A tube carries an optical fibre through a vacuum flange and holds a connector ferrule in each end. Datum: the flange's outside face, positive towards the vacuum.

- Flange: 304 stainless, 5.1 mm thick, bore Ø6.35 mm. The tube must not be drawn inwards.
- Ferrules, 304: spigots Ø3.57 × 7.6 mm, shoulders Ø4.6 mm on the tube's ends, the vacuum one a lip 0.6 mm thick.
- The air ferrule's spigot has a waist from 1.0 to 6.0 mm behind its shoulder, filled with adhesive once it is in place.
- Loose nuts with Ø4.8 mm back bores ride on the ferrules. The tube stops them before -10 mm and +20.1 mm.
- The ends lie no further out than -16.4 mm and +29.5 mm.
- The inside stays at atmosphere. Vacuum joints are helium-tight, without adhesive.
- Either end takes 79 N of pull and 0.3 Nm.
- Bakes at 150 °C. Yearly need: 500.

Both neighbours are 304 and the vacuum joints must be tight without adhesive, so this is 304 bar, turned, reamed to 3.6 mm and laser welded to the flange and the vacuum ferrule.

A Ø7.6 collar sits on the flange's outside face and stops the tube being drawn in. Everything beyond it is Ø6.32 or less, to pass the bore. A vee 0.2 mm past the flange weld limits heat loss. The vacuum end is necked to Ø4.6, a 0.5 mm wall that melts evenly with the ferrule's 0.6 mm lip. There 79 N gives 79/6.4 = 12 MPa and 0.3 Nm 25 MPa.

The ends stand at -12.5 and +25.6 mm. The air nut stops on the end itself, the other on the cone behind the neck at +24.2 mm.

On the air side a Ø1.2 hole, 3.8 mm from the end, feeds adhesive into the waist, and a Ø0.8 hole at 8.8 mm vents the inside beyond the spigot.

The part in build123d (millimetres):

```python
"""Body tube. Air end at z = 0, side holes toward -y."""

from build123d import *

EDGE = 0.1  # broken edges
SLIP = 0.03  # play of the seats that are welded or bonded
FLANGE_BORE = 6.35
TUBE_D, TUBE_L, TUBE_BORE = 5.85, 38.1, 3.6
COLLAR_D, COLLAR_FROM, COLLAR_ROOT = 7.6, 11.75, 0.2
SEAT_D, SEAT_FROM, SEAT_TO = FLANGE_BORE - SLIP, 12.5, 24.3
RELIEF_AT, RELIEF_DEPTH = 18.15, 0.35
NECK_D, NECK_L = 4.6, 1.3
NECK_FROM, CONE_L = TUBE_L - NECK_L, (TUBE_D - NECK_D) / 2
GLUE_HOLE_D, GLUE_SINK_D, GLUE_HOLE_AT = 1.2, 1.6, 3.8
VENT_D, VENT_AT = 0.8, 8.8


def rim(piece, d, z):
    """The round edge of that diameter at that height."""
    rounds = piece.edges().filter_by(GeomType.CIRCLE).filter_by_position(Axis.Z, z - 0.001, z + 0.001)
    return rounds.filter_by(lambda edge: abs(edge.radius - d / 2) < 0.001)


def stepped(*rows):
    """Corners of the half section of a stepped shaft; a row is diameter, from, to."""
    outside = [(d / 2, z) for d, start, end in rows for z in (start, end)]
    return [(0, rows[0][1]), *outside, (0, rows[-1][2])]


with BuildPart() as tube:
    with BuildSketch(Plane.XZ):
        Polygon(*stepped((TUBE_D, 0, COLLAR_FROM), (COLLAR_D, COLLAR_FROM, SEAT_FROM), (SEAT_D, SEAT_FROM, SEAT_TO),
                         (TUBE_D, SEAT_TO, NECK_FROM - CONE_L), (NECK_D, NECK_FROM, TUBE_L)), align=None)
        with Locations((SEAT_D / 2, RELIEF_AT)):  # heat relief beside the flange weld
            RegularPolygon(RELIEF_DEPTH, 4, mode=Mode.SUBTRACT)
    revolve(axis=Axis.Z)
    Hole(TUBE_BORE / 2)
    chamfer(rim(tube, TUBE_D, 0) + rim(tube, COLLAR_D, COLLAR_FROM), EDGE)
    chamfer(rim(tube, TUBE_BORE, 0) + rim(tube, TUBE_BORE, TUBE_L), EDGE)
    fillet(rim(tube, TUBE_D, COLLAR_FROM), COLLAR_ROOT)
    with Locations(Plane.XZ.offset(TUBE_D / 2)):
        with Locations((0, GLUE_HOLE_AT)):  # opens on the air ferrule's spigot
            CounterSinkHole(GLUE_HOLE_D / 2, GLUE_SINK_D / 2, TUBE_D / 2, 90)
        with Locations((0, VENT_AT)):  # keeps the inside at atmosphere
            Hole(VENT_D / 2, TUBE_D / 2)

result = tube.part
```
